Staff should see how full the robot's tank is without opening anything. The plastic hood round the tank has an upright slot in its front, and we need the pane for it.

The slot is 18 mm wide and 132 mm high with round ends, through a wall 2.7 mm thick. From the slot's centre the wall's inner face is flat for 85 mm up and down and more than 100 mm to each side. The tank, translucent white, stands 9 to 12 mm behind that face, closest at the top. It is lifted out with the hood off, so nothing may touch it.

The pane must keep splashes and mist out of the hood, lie behind the wall's outer surface, and look dark when nobody is near. Wiped daily. Quantity: 200 a year.

The pane only has to be seen through and keep splashes out, and it lies behind the wall where little can hit it. Smoked acrylic does that: the slot looks dark from a distance, and close up the liquid's edge should show through the pale tank. That is to be checked in a dim corridor.

It is bonded to the inner face of the hood. At 28 × 142 mm it laps the slot by 5 mm all round, a wide enough band for a continuous bead, and it stays well within the flat part of the wall. The corners have a 6 mm radius.

The sheet is 2 mm thick. That leaves at least 7 mm to the tank, so the two do not touch when the hood is put on.

A plain outline without holes is laser cut in one pass, and the hood's edge hides its rim.

The part in CadQuery (millimetres):

```python
"""Level window."""

import cadquery as cq

PANE_LAP = 4
ACRYLIC_T = 2
GAUGE_W = 18
GAUGE_H = 132

w = GAUGE_W + 2 * PANE_LAP + 2
h = GAUGE_H + 2 * PANE_LAP + 2
t = ACRYLIC_T
r = 6

result = (
    cq.Workplane("XY")
    .rect(w, h)
    .extrude(t)
    .edges("|Z")
    .fillet(r)
)
```
